This plate closes the top of a quadcopter's frame and carries its packs, power board and cover. Datum: its centre, x aft, mm.

Below lie four 32 mm square arms on the diagonals, with M5 bolts coming up at radii 105 and 175, and a tail boom with bolts at x 102 and 127. Pillars with M4 threads stand below at (±120, ±50) and (±56, ±164), and above at (119, ±88) and (-119, ±76).

Two battery trays, 217 x 97, centred at y ±83.5, take M3 screws at (±92, ±48.5) and (±62, ±118.5). The power board's underside is 8 above the arms' tops, with M3 screws at (±31, ±28) and (120, ±14).

Leads need 48 x 13 passages at (0, ±24) and, turned across, (-46, 0), and 10 mm ones at (114, ±162). The cover's rim is 274 x 348.

A hard landing loads each arm's bolt pair with 4.6 kN along the arm. Fifty a year.

The plate is a flat piece with many holes, so I laser it from 2.5 mm 6061, drill the holes that need a close size and anodise it. Its outline follows the cover's rim, 274 x 348 mm, with 5 mm corners.

The arm bolts arrive from below and their far ends lie under trays and cover, where no spanner reaches. Pressed-in M5 nuts in 6.4 mm holes solve that. The tray screws get M3 nuts in 4.25 mm holes, and the power board gets pressed-in posts in 5.4 mm holes. A 4.2 mm hole would be 0.02 mm too small for the largest M3 nut, whose shank may measure 4.22 mm. Pillars need only 4.5 mm clearance holes.

Each M5 nut sees 2.3 kN in a hard landing. Its shank is shallow, so part of that must go by friction on top of the clamped arm, and this joint needs a test.

The three long slots and two round holes take rubber grommets, which keep the leads off the cut edges. Two large windows under the trays save mass where no fastener sits.

The model, in build123d:

```python
"""Deck."""

import math
from build123d import *

ARM_BOLTS = (105, 175)
BOOM_BOLTS = (102, 127)
PLATE_L = 274
PLATE_W = 348
DECK_T = 2.5
PLATE_CORNER = 5
CLEAR = {2: 2.4, 3: 3.4, 4: 4.5, 5: 5.5, 6: 6.6}  # ISO 273 medium
CLINCH = {3: (4.25, 6.3, 1.5), 5: (6.4, 8.7, 2)}  # hole, body, height of self-clinching nuts
QUARTERS = [(1, 1), (-1, 1), (-1, -1), (1, -1)]


def four(x, y):
    return [(sx * x, sy * y) for sx, sy in QUARTERS]


def polar(r, angle):
    return r * math.cos(math.radians(angle)), r * math.sin(math.radians(angle))


def circle_of(d, count=4, first=45):
    return [polar(d / 2, first + 360 * k / count) for k in range(count)]


STANDOFFS = four(120, 50) + four(56, 164)
POSTS = [(x, s * y) for x, y in ((119, 88), (-119, 76)) for s in (1, -1)]  # closer in front, so that the cover fits one way only
ROOT_BOLTS = [p for r in ARM_BOLTS for p in circle_of(2 * r)] + [(x, 0) for x in BOOM_BOLTS]
BATTERY_Y = 83.5
TRAY_SCREWS = [(sx * x, y) for sx in (-1, 1) for x, y in ((92, -35), (62, 35))]
BOARD_SCREWS = four(31, 28) + [(120, -14), (120, 14)]
BOARD_POST = 5.4
WIRE_Y = 24
GROMMET, GROMMET_X = (48, 13), -46  # slot in the deck
GROMMETS = [(0, WIRE_Y, 0), (0, -WIRE_Y, 0), (GROMMET_X, 0, 90)]
ANTENNAS = [(114, 162), (114, -162)]
COAX_HOLE = 10
CUT = Mode.SUBTRACT


def holes(d, places):
    with Locations(*places):
        Circle(d / 2, mode=CUT)


def rounded_outline(corners):
    """A face through (x, y, radius) corners."""
    face = Face(Wire.make_polygon([c[:2] for c in corners]))
    for x, y, r in corners:
        if r:
            face = face.fillet_2d(r, [face.vertices().sort_by_distance((x, y, 0))[0]])
    return face if face.normal_at().Z > 0 else -face


TRAY_NUTS = [(s * x, s * (BATTERY_Y + y)) for s in (1, -1) for x, y in TRAY_SCREWS]

with BuildPart() as p:
    with BuildSketch():
        RectangleRounded(PLATE_L, PLATE_W, PLATE_CORNER)
        holes(CLINCH[5][0], ROOT_BOLTS)
        holes(CLEAR[4], STANDOFFS + POSTS)
        holes(CLINCH[3][0], TRAY_NUTS)
        holes(BOARD_POST, BOARD_SCREWS)
        holes(COAX_HOLE, ANTENNAS)
        for x, y, turn in GROMMETS:
            with Locations((x, y)):
                SlotOverall(*GROMMET, rotation=turn, mode=CUT)
        for s in (1, -1):  # lightening windows under the trays
            add(rounded_outline([(x, s * y, 8) for x, y in ((-18, 46), (18, 46), (52, 82), (52, 124), (-52, 124), (-52, 82))]), mode=CUT)
    extrude(amount=DECK_T)

result = p.part
```
